At the end of the welding nozzle we need a replaceable tip that rides along the seam, right at the weld pool, in spatter and reflected laser light. Plan for 1,000 a year, before spares.

It joins a stainless steel tube 12 mm across with a 9 mm bore and an M10 x 1 female thread, 10 mm deep. The tube's upper end is held in an M12 x 1 thread by a lock nut, so the tube can be turned. Call the tube's end face z = 0. The focus lies at z = −18. There the spot swings 5 mm across the seam. Higher up, beam and swing together stay within 6.2 mm. Argon at 0.2 bar flows through with the beam. The seam must stay open to view and to filler wire from front and back. A side knock of up to 140 N may hit the end.

Heat decides the material. Copper spreads it from the prongs through the whole tip, reflects much of the stray light, and spatter sticks to it poorly. The stainless tube carries little of the heat on: from the tip to the lock nut it has 30 mm with a section of 49 mm², then a neck of 11 mm with only 25 mm². At 0.025 W/mm K that takes (30 / 49 + 11 / 25) / 0.025 = 42 K for each watt. Ten watts would warm the tip by 420 K, less what the argon takes away. The tip is turned, then forked by milling.

The bore is 6.5 mm, just over the 6.2 that beam and swing need. A funnel, 8.2 mm wide at its mouth, eases the step from the tube's 9 mm bore. Outside, the tip narrows from 12 to 8 mm at the end, so the operator sees the seam.

A slot 5 mm wide and 7 deep runs through along the seam. It leaves a prong on each side, with the spot swinging between them and the wire coming in through the opening. A new tip screws home at any angle, so the tube is then turned until the slot lies along the seam, and locked again. That takes a quarter turn at most, which shifts the tip by 0.25 mm.

At the thread relief the knock gives 140 × 20 / 37 = 76 MPa. Soft copper would bend there, and hard-drawn pure copper turns soft from about 200 °C, which this tip can reach. So the bar must be hardened copper-chromium-zirconium, which yields only above 250 MPa and keeps its hardness to nearly 500 °C. The prongs are only 0.75 mm thick at their ends, and a knock on one alone may still bend it; then the tip is replaced.

CAD program (CadQuery, mm):

```python
"""Nozzle tip."""

import cadquery as cq

NOZZLE_R = 6
TIP, TIP_END_R, TIP_FORK, THREAD_RELIEF = 18, 4, (5, 7), (2, 0.8)  # fork: wide, deep
TIP_BORE = 6.5
TIP_FUNNEL = (8.2, 6)
TIP_THREAD = 10
TIP_STUD = 8
TIP_CHAMFER = 0.6


def thread_relief(r):
    width, depth = THREAD_RELIEF
    return [(r - depth, 0), (r - depth, width), (r, width)]


def nozzle_tip_section():
    stud, bore, (mouth, funnel) = TIP_THREAD / 2, TIP_BORE / 2, TIP_FUNNEL
    points = [
        (bore, -TIP),
        (TIP_END_R, -TIP),
        (NOZZLE_R, -7),
        (NOZZLE_R, 0),
        *thread_relief(stud),
        (stud, TIP_STUD - TIP_CHAMFER),
        (stud - TIP_CHAMFER, TIP_STUD),
        (mouth / 2, TIP_STUD),
        (bore, TIP_STUD - funnel),
    ]
    return cq.Workplane("XZ").polyline(points).close()


wide, deep = TIP_FORK
tip = nozzle_tip_section().revolve(360, (0, 0), (0, 1))

# the fork rides along the seam, and the spot swings between its prongs
fork = (
    cq.Workplane("YZ")
    .center(0, -TIP)
    .slot2D(2 * deep, wide, 90)
    .extrude(NOZZLE_R, both=True)
)

result = tip.cut(fork)
```
